Inside a robot's fork, this piece turns about the bend axis and carries the twist drive. A pair of 20-tooth mitre gears, 21.4 across, meets in its greased middle. Origin: where bend axis (y, left) and twist axis (x, ahead) cross.

- Fork: bosses at y = ±29.5, with walls 75 apart beyond a 38 radius. To zero the bend, a 4 mm pin goes through the right boss into this piece at x = 20, z = 27 (up), with the wrist straight.
- Bend reducer, left: its 39 mm output face is at y = 19, with eight M3 threads on a 20 circle and a 3 mm pin 16 off centre. Its fixed 50 mm body surrounds that from y = 22.5 outward.
- Two shaft sleeves, one to the right and one ahead: 27 mm pilot, flange seated 28.5 from the origin, four M3 on a 36 circle. The right one also carries a 45 mm bore bearing, which starts 28.6 from the origin.
- Twist reducer: 50 mm pilot and 65 flange on a face at x = 52, six M3 on a 58 circle.

Peak torques: 26 N m at bend, 16 N m at twist. We build 1,000 a year.

Two bores at right angles and a closed left wall describe a small gearbox. I sand-cast it in A356 round an angled core, then mill it from three sides so that both shaft bores are true to each other.

The hub has a 34 radius, and its sides stand at y = ±27.5, 2 clear of the fork's bosses. On the right, a 48 mm land stands 1 proud. The sleeve seats on it, and the bearing's inner ring stands 0.1 off it.

The left wall is 4 thick, from y = 15 to 19. Its eight screws go in from the gear room. Their heads reach a radius of 12.8, so a driver gets to them through the 27 mm sleeve bore. A 52 mm recess gives the reducer's fixed body 1 all round.

Ahead, the body widens to 70 across for the reducer's screws and still passes between the fork's walls. Two M6 ports, behind and below, let grease in and air out.

The part in CadQuery (millimetres):

```python
"""Wrist body."""

import math
import cadquery as cq

STOCK = 2  # on cast faces that are machined
DRAFT = 1.5
LEAD = 0.5  # lead-in chamfer of seats and spigots
PITCH = 0.5  # M3
CLEAR = 3.4  # M3
POINT = 140  # drill point

# The strain wave gears of the bend (5) and the twist (6)
GEAR_5_BODY_D = 50
GEAR_5_OUT_D = 39
GEAR_5_OUT_CIRCLE = 20
GEAR_5_OUT_SCREWS = 8
GEAR_5_PIN = -16  # x of the dowel in its output
GEAR_6_CIRCLE = 58
GEAR_6_SCREWS = 6
GEAR_6_PILOT = 50

DOWEL_D = 3
DOWEL_DEPTH = 5.3
ZERO_PIN = 4
BEND_ZERO = (20, 27)
BOSS_R = 38
WRIST_HUB_R, WRIST_HALF, WRIST_FACE, WRIST_R = 34, 27.5, 52, 35
WRIST_OUT_Y, WRIST_WALL_Y = 19, 15
SLEEVE_PILOT = 27
SLEEVE_SEAT = 28.5
SLEEVE_CIRCLE = 36
FORK_BEARING = (45, 58, 7)  # 6809
WRIST_RAW = WRIST_HALF + STOCK + 6
WRIST_VENT_X = 38  # grease goes in behind the bevels, through the twist shaft's open bearings, and out here


def spin(*profile):
    """Revolves a half section (r, z) about Z."""
    return cq.Workplane("XZ").polyline(profile).close().revolve(360, (0, 0, 0), (0, 1, 0)).val()


def bore(d, depth):
    """A fit, with its lead-in."""
    r = d / 2
    return spin((0, 0), (r + LEAD, 0), (r, -LEAD), (r, -depth), (0, -depth))


def blind(d, depth, core_d, core_depth):
    """A blind hole, with the drill that goes before the tap or reamer."""
    r, core_r = d / 2, core_d / 2
    tip = core_depth + core_r / math.tan(math.radians(POINT / 2))
    return spin((0, 0), (r, 0), (r, -depth), (core_r, -depth), (core_r, -core_depth), (0, -tip))


def ream(d, depth):
    return blind(d, depth, d - 0.2, depth + 1)


def place(tool, points):
    """The tool at each point of a workplane, cutting down from it."""
    return points.eachpoint(lambda loc: tool.moved(loc), True)


def wrist_skin():
    # hub: one large and two small circles, joined by their tangents
    x, z, r = WRIST_FACE - 12, WRIST_HUB_R - 7, 6
    a = math.atan2(z, x) + math.acos((WRIST_HUB_R - r) / math.hypot(x, z))
    c, s = math.cos(a), math.sin(a)
    mid_c, mid_s = math.cos(a / 2), math.sin(a / 2)
    hub = (
        cq.Workplane("XZ")
        .moveTo(WRIST_HUB_R * c, WRIST_HUB_R * s)
        .threePointArc((-WRIST_HUB_R, 0), (WRIST_HUB_R * c, -WRIST_HUB_R * s))
        .lineTo(x + r * c, -z - r * s)
        .threePointArc((x + r * mid_c, -z - r * mid_s), (x + r, -z))
        .lineTo(x + r, z)
        .threePointArc((x + r * mid_c, z + r * mid_s), (x + r * c, z + r * s))
        .close()
        .extrude(WRIST_HALF + STOCK + 1, both=True, taper=DRAFT)
    )
    nose = (
        cq.Workplane("XY")
        .polyline([(30, 0), (36, WRIST_HALF - 2), (42, WRIST_R), (WRIST_FACE, WRIST_R), (WRIST_FACE, 0)])
        .close()
        .revolve(360, (0, 0, 0), (1, 0, 0))
        .edges(cq.selectors.NearestToPointSelector((42, 0, 0)))
        .fillet(2)
    )
    return hub.union(nose)


m3 = blind(3, 7, 3 - PITCH, 7 + 3 * PITCH)
wrist = wrist_skin()

# far side: side face, reducer room, reducer pilot, reducer screws, dowel
wrist = (
    wrist
    .cut(cq.Workplane("XZ", origin=(0, WRIST_RAW, 0)).circle(BOSS_R + 2).extrude(WRIST_RAW - WRIST_HALF))
    .cut(
        cq.Workplane("XZ", origin=(0, WRIST_HALF, 0))
        .circle(GEAR_5_BODY_D / 2 + 1)
        .extrude(WRIST_HALF - WRIST_OUT_Y - 2)
    )
    .cut(place(bore(GEAR_5_OUT_D, 2), cq.Workplane("ZX", origin=(0, WRIST_OUT_Y + 2, 0))))
    .cut(
        cq.Workplane("XZ", origin=(0, WRIST_OUT_Y, 0))
        .polarArray(GEAR_5_OUT_CIRCLE / 2, 180 / GEAR_5_OUT_SCREWS, 360, GEAR_5_OUT_SCREWS)
        .circle(CLEAR / 2)
        .extrude(WRIST_OUT_Y - WRIST_WALL_Y + STOCK)
    )
    .cut(place(ream(DOWEL_D, DOWEL_DEPTH), cq.Workplane("ZX", origin=(GEAR_5_PIN, WRIST_OUT_Y, 0))))
)

# near side: side face, relief round the bearing's land, sleeve bore, sleeve screws, zeroing hole
near_seat = cq.Workplane("XZ", origin=(0, -SLEEVE_SEAT, 0))
wrist = (
    wrist
    .cut(cq.Workplane("XZ", origin=(0, -SLEEVE_SEAT, 0)).circle(BOSS_R + 2).extrude(WRIST_RAW - SLEEVE_SEAT))
    .cut(
        cq.Workplane("XZ", origin=(0, -WRIST_HALF, 0))
        .circle(BOSS_R + 2)
        .circle((FORK_BEARING[0] + 3) / 2)
        .extrude(SLEEVE_SEAT - WRIST_HALF)
    )
    .cut(place(bore(SLEEVE_PILOT, SLEEVE_SEAT + WRIST_WALL_Y), near_seat))
    .cut(place(m3, near_seat.polarArray(SLEEVE_CIRCLE / 2, 45, 360, 4)))
    .cut(place(ream(ZERO_PIN, 5), cq.Workplane("XZ", origin=(0, -WRIST_HALF, 0)).pushPoints([BEND_ZERO])))
)

# ahead: reducer pilot, sleeve bore, sleeve screws, nose screws
face = cq.Workplane("YZ", origin=(WRIST_FACE, 0, 0))
ahead_seat = cq.Workplane("YZ", origin=(SLEEVE_SEAT, 0, 0))
wrist = (
    wrist
    .cut(place(bore(GEAR_6_PILOT, WRIST_FACE - SLEEVE_SEAT), face))
    .cut(place(bore(SLEEVE_PILOT, SLEEVE_SEAT - 4), ahead_seat))
    .cut(place(m3, ahead_seat.polarArray(SLEEVE_CIRCLE / 2, 45, 360, 4)))
    .cut(place(m3, face.polarArray(GEAR_6_CIRCLE / 2, 180 / GEAR_6_SCREWS, 360, GEAR_6_SCREWS)))
)

# grease inlet and grease vent, M6
wrist = (
    wrist
    .cut(
        cq.Workplane("YZ", origin=(-WRIST_HUB_R, 0, 0))
        .circle(6 / 2)
        .extrude(WRIST_HUB_R - SLEEVE_PILOT / 2 + 0.5)
    )
    .cut(
        cq.Workplane("XY", origin=(WRIST_VENT_X, 0, -WRIST_HUB_R))
        .circle(6 / 2)
        .extrude(WRIST_HUB_R - GEAR_6_PILOT / 2 + 0.5)
    )
)

result = wrist
```
